We need the plate that lies on a small quadcopter's four arms and carries its electronics; 1,000 a year. Datum is the centre of the control boards, y toward the tail.

- Arms, 10 mm wide, lie flat against the underside. Their M3 screws are at (±25, ±22), with a fifth at (0, 0).
- Boards: M3 squares of 30.5 and 20 about the datum. Their screws come up from below, partly over the arms.
- Posts, 5 mm, on M3 screws at (±14, 30) and (±14, 88).
- Two braces, 6 mm thick, run in from the rear motors. The screws at (±14, 88) clamp their ends flat against the underside.
- Video unit: M2 squares of 25.5 and 20 about (0, 59).
- Two 7.2 mm posts of the nose part stand at (±14, -31.5); stay clear of them.

A hard landing puts 13 N down through either pair of 5 mm posts. Each rear motor lifts with 15 N, 109 mm out from its arm screw. Dry outdoor use.

The boards' screw heads decide the thickness. They must sink flush so that the arms lie flat, and an M3 countersunk head is 1.85 high, so the plate is 2 mm. All eight board holes are countersunk from below to 6.7.

Phenolic laminate is light, does not conduct under the boards, and routs to shape without tooling. Routed underside up, holes and countersinks come from one set-up.

The outline follows the loads. Lobes reach over the four arm screws, with a waist of about 47 between them. Behind, a tail strip 33 wide carries the video unit and widens to 35 at the last posts, which leaves 1.9 of material outside their holes. The front edge stops at y -24.5, about 3.4 short of the nose posts. A 12 x 22 window lies between the video unit's holes.

The landing load is worst on the rear posts: beside the window it gives 13 x 39 / (18 x 2² / 6) = 42 MPa, against about 120, even without the braces' help. The braces also bring part of the rear motors' lift into the tail, so prying at the lobes and at the last posts needs a load test.

CAD program (OpenSCAD, mm):

```openscad
// Rear floor.

$fn = 96;
eps = 0.01;

ARM_SCREW = [25, 22];  // mirrored both ways
PLATE_T = 2;
M2_CLEAR = 2.2;
M3_CLEAR = 3.2;
M3_SINK_D = 6.7;  // ISO 10642 M3 head
STACK_PATTERNS = [30.5, 20];  // flight stack standards, M3
VIDEO_PATTERNS = [25.5, 20];  // video unit standards, M2
VIDEO_Y = 59;
STANDOFF_X = 14;
MID_STANDOFF_Y = 30;
REAR_STANDOFF_Y = 88;
REAR_FLOOR = [[17, -24.5, 5], [27.5, -28, 7], [34.5, -21.5, 5.5], [19, 2, 22], [34.5, 24, 6], [29, 32, 6],
              [16.5, 36.5, 14], [16.5, 79, 10], [17.5, 85, 10], [17.5, 92, 3.5]];
VIDEO_WINDOW = [12, 22];
VIDEO_WINDOW_R = 3;

function pair(x, y) = [[x, y], [-x, y]];

function square_points(side, y = 0) =
    concat(pair(side / 2, y - side / 2), pair(side / 2, y + side / 2));

FLOOR_SCREWS = concat(pair(ARM_SCREW[0], -ARM_SCREW[1]), pair(ARM_SCREW[0], ARM_SCREW[1]), [[0, 0]]);
MID_STANDOFFS = pair(STANDOFF_X, MID_STANDOFF_Y);
REAR_STANDOFFS = pair(STANDOFF_X, REAR_STANDOFF_Y);

function xy(c) = [c[0], c[1]];
function unit(v) = v / norm(v);

// The arc of radius r that rounds corner p between its neighbours a and b.
function corner_arc(a, p, b, r) =
    let (
        u = unit(a - p),
        v = unit(b - p),
        angle = acos(u * v),
        centre = p + unit(u + v) * r / sin(angle / 2),
        start = p + u * r / tan(angle / 2) - centre,
        from = atan2(start[1], start[0]),
        sweep = (cross(u, v) < 0 ? 1 : -1) * (180 - angle),
        steps = max(2, ceil($fn * abs(sweep) / 360))
    )
    [for (i = [0:steps]) centre + r * [cos(from + sweep * i / steps), sin(from + sweep * i / steps)]];

// A face inside corners [x, y, radius].
module outline(corners) {
    n = len(corners);
    polygon([
        for (i = [0:n - 1])
            each corner_arc(xy(corners[(i + n - 1) % n]), xy(corners[i]),
                            xy(corners[(i + 1) % n]), corners[i][2])
    ]);
}

// The corners of a right half, and their mirror image.
function both_halves(half) =
    concat(half, [for (i = [len(half) - 1:-1:0]) if (half[i][0] != 0) [-half[i][0], half[i][1], half[i][2]]]);

module holes(points, d) {
    for (p = points)
        translate(p) circle(d = d);
}

// A through hole with a 90 degree countersink at z = 0.
module countersink_hole() {
    r = M3_CLEAR / 2;
    sink_r = M3_SINK_D / 2;
    rotate_extrude()
        polygon([[0, -eps], [sink_r + eps, -eps], [r, sink_r - r], [r, PLATE_T + eps], [0, PLATE_T + eps]]);
}

difference() {
    linear_extrude(PLATE_T)
        difference() {
            outline(both_halves(REAR_FLOOR));
            translate([0, VIDEO_Y])
                offset(r = VIDEO_WINDOW_R)
                    square(VIDEO_WINDOW - 2 * [VIDEO_WINDOW_R, VIDEO_WINDOW_R], center = true);
            holes(concat(FLOOR_SCREWS, MID_STANDOFFS, REAR_STANDOFFS), M3_CLEAR);
            for (side = VIDEO_PATTERNS)
                holes(square_points(side, VIDEO_Y), M2_CLEAR);
        }
    for (side = STACK_PATTERNS, p = square_points(side))
        translate(p) countersink_hole();  // from below, so that the arms lie flat
}
```
